This plate backs a pump's diaphragm on the air side and also ends the stroke. Datum: the shaft's axis and its end face.

The shaft is 12 mm in diameter. An M6 stud passes through the plate, and its 9 mm shoulder clamps it with about 2,900 N. The diaphragm's flat lies 4 mm from the shaft's end and has a bead 2 mm wide and 2 mm high at 8.2 mm radius, which needs a seat that squeezes it by 0.3 mm. Beyond 18 mm radius the diaphragm folds freely and must not be cut. Housing ribs leave 19 mm radius.

At the stop, the plate meets a plastic bearing flange of 10 mm radius with a 12.2 mm bore, with 1,370 N. On one side the flange has an ear, level with its face, that reaches 23 mm from the axis. A pilot pin, 14 mm off the axis, stands 4.5 mm out of that ear. By then it must be pushed in by more than 2.7 mm but less than 4. The 4.5 mm vent hole round it must stay open.

Damp air; 16,000 a year.

The plate touches a stainless shaft and stud in damp air, so it is stainless too. At 16,000 a year its straight-walled shape suits pressing and sintering, with tumbling to finish.

It is 34 mm across and 4 mm thick at the hub, with a 6.4 mm hole for the stud. Toward the bearing, a hub of 11 mm radius stands 1 mm proud. It gives the stop its full face but ends 0.75 mm short of the vent hole. The pin meets the face behind the hub, and is pushed in 4.5 − 1 = 3.5 mm at the stop, inside the window asked for.

Toward the diaphragm, a groove 3 mm wide and 1.7 mm deep takes the 2 mm bead, with room for it to bulge. That leaves 2.3 mm below the groove; the stop's 1,370 N shears it at about 14 MPa. The outer edge is rounded 2.5 mm, so the diaphragm rolls over it without a crease.

CAD program (OpenSCAD, mm):

```openscad
// Air plate.

$fn = 96;

DISC_D = 34;
DISC_T = 4;
DISC_HOLE = 6.4;
DISC_ROUND = 2.5;
HUB_R = 11;
HUB_H = 1;
HUB_BEAD_R = 8.2;
BEAD_SEAT_W = 3;
BEAD_SEAT_H = 1.7;
HUB_GROOVE_R = [HUB_BEAD_R - BEAD_SEAT_W / 2, HUB_BEAD_R + BEAD_SEAT_W / 2];

function unit(v) = v / norm(v);

// Arc of radius r that rounds the corner p between its neighbours a and b.
function fillet(a, p, b, r) =
    let (
        u = unit(a - p),
        v = unit(b - p),
        half = acos(u * v) / 2,
        centre = p + unit(u + v) * r / sin(half),
        start = p + u * r / tan(half) - centre,
        from = atan2(start[1], start[0]),
        sweep = sign(cross(v, u)) * (180 - 2 * half),
        steps = $fn / 4
    )
    [for (i = [0 : steps])
        let (t = from + sweep * i / steps)
        centre + r * [cos(t), sin(t)]];

// A polygon from corners [u, v] or [u, v, radius].
module outline(corners) {
    n = len(corners);
    points = [for (c = corners) [c[0], c[1]]];
    polygon([
        for (i = [0 : n - 1])
            each len(corners[i]) == 3
                ? fillet(points[(i + n - 1) % n], points[i], points[(i + 1) % n], corners[i][2])
                : [points[i]]
    ]);
}

module profile() {
    r0 = HUB_GROOVE_R[0];
    r1 = HUB_GROOVE_R[1];
    r = DISC_D / 2;
    seat = DISC_T - BEAD_SEAT_H;
    outline([
        [DISC_HOLE / 2, 0], [HUB_R - 0.2, 0], [HUB_R, HUB_H, 0.5], [r, HUB_H], [r, DISC_T, DISC_ROUND],
        [r1, DISC_T], [r1, seat, 0.8], [r0, seat, 0.8], [r0, DISC_T], [DISC_HOLE / 2, DISC_T],
    ]);
}

module plate() {
    rotate_extrude() profile();
}

plate();
```
